In the torque limiter of a robot's flipper drive, a bronze worm wheel slips on a steel cone at 130 Nm, and this part passes the spring's force of 7.2 kN to the wheel without letting a slip turn the adjusting nut. The wheel's flat seat reaches from 59.5 to 67 mm diameter at the bottom of a 5.5 mm recess; the hub through its middle has an M30 thread with two flats 26 mm apart; and the disc spring, 63 mm outside and 31 mm inside, rests on the part with its outer edge. It runs in grease, and eight are needed a year.

When the wheel slips, it drags whatever presses on it. With friction of 0.1 at 31 mm, that is 0.1 × 7,200 × 0.031 = 22 Nm, enough to disturb a nut. The ring must therefore stay with the hub, so its hole is a 30.3 mm circle with two flats 26.2 mm apart, which slides over the thread and can't turn.

At 66 mm outside it drops into the wheel's recess with 0.5 mm all round. The spring presses at 63 mm, right above the wheel's seat, so the ring is squeezed rather than bent, and 2 mm is thick enough. The pressure on the seat is 7,200 N / 641 mm² = 11 MPa.

C45 sheet suits a flat ring that rubs on bronze. A laser cuts the flatted hole as easily as a round one, and tumbling takes off the burr that would score the wheel.

The part in CadQuery (millimetres):

```python
"""Pressure ring. Lies between wheel and spring. The hub's flats hold it, so that a slip doesn't turn the nut."""

import cadquery as cq

CONE_D = 64
SLIP_THREAD = (30, 1.5)
SLIP_FLATS = 26
PRESSURE_RING = (66, 2)

hole = (
    cq.Workplane("XY")
    .circle(SLIP_THREAD[0] / 2 + 0.15)
    .extrude(PRESSURE_RING[1])
    .intersect(cq.Workplane("XY").rect(SLIP_FLATS + 0.2, CONE_D).extrude(PRESSURE_RING[1]))
)
ring = cq.Workplane("XY").circle(PRESSURE_RING[0] / 2).extrude(PRESSURE_RING[1]).cut(hole)

result = ring
```
